We need the sliding nut that tensions a toothed belt. It lies under a 6 mm shelf and holds an idler's M6 screw, which comes down through a slot 14.6 long and 6.6 wide and ends 7.4 mm below the shelf.

Datum is the idler's axis at the shelf's underside. Toward the carriage, square to the slot, the flat of that underside ends 6.9 mm from the axis, at a bevelled edge. An M5 jack screw comes from the boom's tip, along the slot, 6 mm below the shelf. Its end stands 14.5 mm from the axis. The tip plate's inner face is 26.5 mm from the axis and carries a lock nut 2.5 mm thick. The belt needs 1.5 mm of tensioning travel toward the tip. It pulls the idler away from the tip with at least 310 N, and the jack screw may have to hold all of that while the idler is loose. 300 a year, indoors, light oil mist.

Two threads cross in a small block, and both get used whenever the belt is set, so it is C45 steel, milled from a sawn block. It measures 26 x 20 x 12 mm.

Twelve millimetres of height put the M5 thread in the middle, 6 below the shelf, with 3.5 mm of metal above and below. They also take the whole 7.4 mm of the idler's screw. Twenty millimetres of width leave almost 7 on one side of the slot to bear on the shelf, and 3.6 on the carriage's side, where the shelf's flat ends before the nut does.

The end toward the tip lies 20.5 mm from the axis. There the jack screw has 6 mm of thread, and 3.5 mm remain before the lock nut, against the 1.5 that the belt needs. The M5 thread is 11 deep and stops short of the M6 hole. At 310 N the jack screw sees about 22 MPa.

CAD program (CadQuery, mm):

```python
"""Tensioner."""

import cadquery as cq

PITCH = {3: 0.5, 4: 0.7, 5: 0.8, 6: 1.0}

IDLER_X = -587.5
TENSIONER_X, TENSIONER_W, TENSIONER_T = (-608, -582), 20, 12  # 3.5 of travel is left; the belt needs 1.5


def tapped(plane, size, depth):
    """A blind thread, with its core hole 2.5 pitches deeper."""
    thread = cq.Workplane(plane).circle(size / 2).extrude(depth)
    core = cq.Workplane(plane).circle((size - PITCH[size]) / 2).extrude(depth + 2.5 * PITCH[size])
    return thread.union(core)


x = [v - IDLER_X for v in TENSIONER_X]
tensioner = (
    cq.Workplane("XY", origin=(x[0], 0, -TENSIONER_T))
    .box(x[1] - x[0], TENSIONER_W, TENSIONER_T, centered=(False, True, False))
    .edges("|Z")
    .fillet(1)
)
tensioner = tensioner.cut(cq.Workplane("XY").circle(6 / 2).extrude(-TENSIONER_T))
tensioner = tensioner.cut(tapped(cq.Plane.named("YZ", origin=(x[0], 0, -TENSIONER_T / 2)), 5, 11))

result = tensioner
```
